Forearms rest on this part of an office chair for hours, bare or sleeved, with up to 600 N when the sitter pushes up to stand. It has to enclose a hard insert that is 64 mm wide, 234 mm long and 3.5 mm thick, with lengthwise ribs that stand 13.5 mm high up to 95 mm either side of its middle, and two screw bosses 13 mm high at 60 mm either side. The insert's underside stays bare, because it sits on the arm's flat head and is screwed from below; the yearly number is 100,000.

It should feel soft, wipe clean and have no seam under the forearm. Integral-skin polyurethane foam does this in one shot: it forms its own closed skin against the mould and grips the insert, so there is no cover to sew and no glue.

The pad is 76 mm wide and 246 mm long, which leaves 6 mm of foam round the insert's rim. The top is arched lengthwise on a 720 mm radius, 27 mm high in the middle and about 17 at the ends. That leaves over 11 mm of foam above the bosses and 7 mm above the ends of the ribs.

The upper edge is rounded by 6 mm for the forearm and the lower by 2.5. The sides lean in by 2 degrees to leave the mould. The space at the two screw holes is kept free of foam.

CAD program (FreeCAD, mm):

```python
"""Arm pad."""

import math
import FreeCAD as App
import Part
from FreeCAD import Vector

DRAFT = 1
PAD_SCREW_Y = 60
PAD_L = 240
PAD_W = 74
PAD_END = 17
PAD_CROWN = 27
CARRIER_T, CARRIER_INSET, CARRIER_BOSS, CARRIER_RIBS = 3.5, 6, 13, (-22, -10, 10, 22)

PAD_CORNER = 10
SIDE_BOW, END_BOW = 2, 3

Z = Vector(0, 0, 1)


def outline(inset=0, z=0):
    """The pad's plan, with bowed sides and ends and round corners."""
    x, y = PAD_W / 2 - 1, PAD_L / 2
    side_r = (y**2 + SIDE_BOW**2) / (2 * SIDE_BOW)
    end_r = (x**2 + END_BOW**2) / (2 * END_BOW)
    side_x = x + SIDE_BOW - side_r  # centre of the right side's arc
    end_y = y + END_BOW - end_r  # centre of the top end's arc

    # Centre of the corner arc, which touches the side and the end from within
    a, b = side_r - PAD_CORNER, end_r - PAD_CORNER
    d = math.hypot(side_x, end_y)
    along = (a**2 - b**2 + d**2) / (2 * d)
    across = math.sqrt(a**2 - along**2)
    cx = side_x + (-side_x * along - end_y * across) / d
    cy = (end_y * along - side_x * across) / d

    # Ends of the corner arc, as angles
    r = PAD_CORNER - inset
    s = math.degrees(math.atan2(cy, cx - side_x))
    e = math.degrees(math.atan2(cy - end_y, cx))
    side_r, end_r = side_r - inset, end_r - inset
    return Part.Wire([
        Part.makeCircle(side_r, Vector(side_x, 0, z), Z, -s, s),
        Part.makeCircle(r, Vector(cx, cy, z), Z, s, e),
        Part.makeCircle(end_r, Vector(0, end_y, z), Z, e, 180 - e),
        Part.makeCircle(r, Vector(-cx, cy, z), Z, 180 - e, 180 - s),
        Part.makeCircle(side_r, Vector(-side_x, 0, z), Z, 180 - s, 180 + s),
        Part.makeCircle(r, Vector(-cx, -cy, z), Z, 180 + s, 180 + e),
        Part.makeCircle(end_r, Vector(0, -end_y, z), Z, 180 + e, 360 - e),
        Part.makeCircle(r, Vector(cx, -cy, z), Z, 360 - e, 360 - s),
    ])


def drafted_outline(inset, height, draft):
    """The plan raised from z = 0, with its walls leaning inwards."""
    top = outline(inset + height * math.tan(math.radians(draft)), height)
    return Part.makeLoft([outline(inset), top], True, True)


def slot(x, y, r, z):
    """A slot along Y, with its end arcs centred at -y and y."""
    return Part.Wire([
        Part.makeLine(Vector(x + r, -y, z), Vector(x + r, y, z)),
        Part.makeCircle(r, Vector(x, y, z), Z, 0, 180),
        Part.makeLine(Vector(x - r, y, z), Vector(x - r, -y, z)),
        Part.makeCircle(r, Vector(x, -y, z), Z, 180, 360),
    ])


def make_pad_carrier():
    """The carrier's outer form, which the foam encloses."""
    plate = drafted_outline(CARRIER_INSET, CARRIER_T, 3)
    slope = math.tan(math.radians(DRAFT))

    boss_h = CARRIER_BOSS - CARRIER_T
    bosses = [
        Part.makeCone(9.5 / 2, 9.5 / 2 - boss_h * slope, boss_h, Vector(0, y, CARRIER_T))
        for y in (-PAD_SCREW_Y, PAD_SCREW_Y)
    ]

    rib_y, rib_r, rib_h = (PAD_L - 50 - 2.8) / 2, 2.8 / 2, 10
    ribs = [
        Part.makeLoft(
            [
                slot(x, rib_y, rib_r, CARRIER_T),
                slot(x, rib_y, rib_r - rib_h * slope, CARRIER_T + rib_h),
            ],
            True,
            True,
        )
        for x in CARRIER_RIBS
    ]
    return plate.multiFuse(bosses + ribs)


# Integral-skin polyurethane foam, moulded on its carrier
radius = (PAD_L / 2) ** 2 / (2 * (PAD_CROWN - PAD_END))
crown = Part.makeCylinder(radius, 2 * PAD_W, Vector(0, 0, -PAD_W))
crown.rotate(Vector(0, 0, 0), Vector(0, 1, 0), 90)
crown.translate(Vector(0, 0, PAD_CROWN - radius))

pad = drafted_outline(0, PAD_CROWN + 1, 2).common(crown)
top = max(pad.Faces, key=lambda f: f.CenterOfMass.z)
pad = pad.makeFillet(6, top.Edges)
bottom = min(pad.Faces, key=lambda f: f.CenterOfMass.z)
pad = pad.makeFillet(2.5, bottom.Edges)

result = pad.cut(make_pad_carrier())
Part.show(result)
```
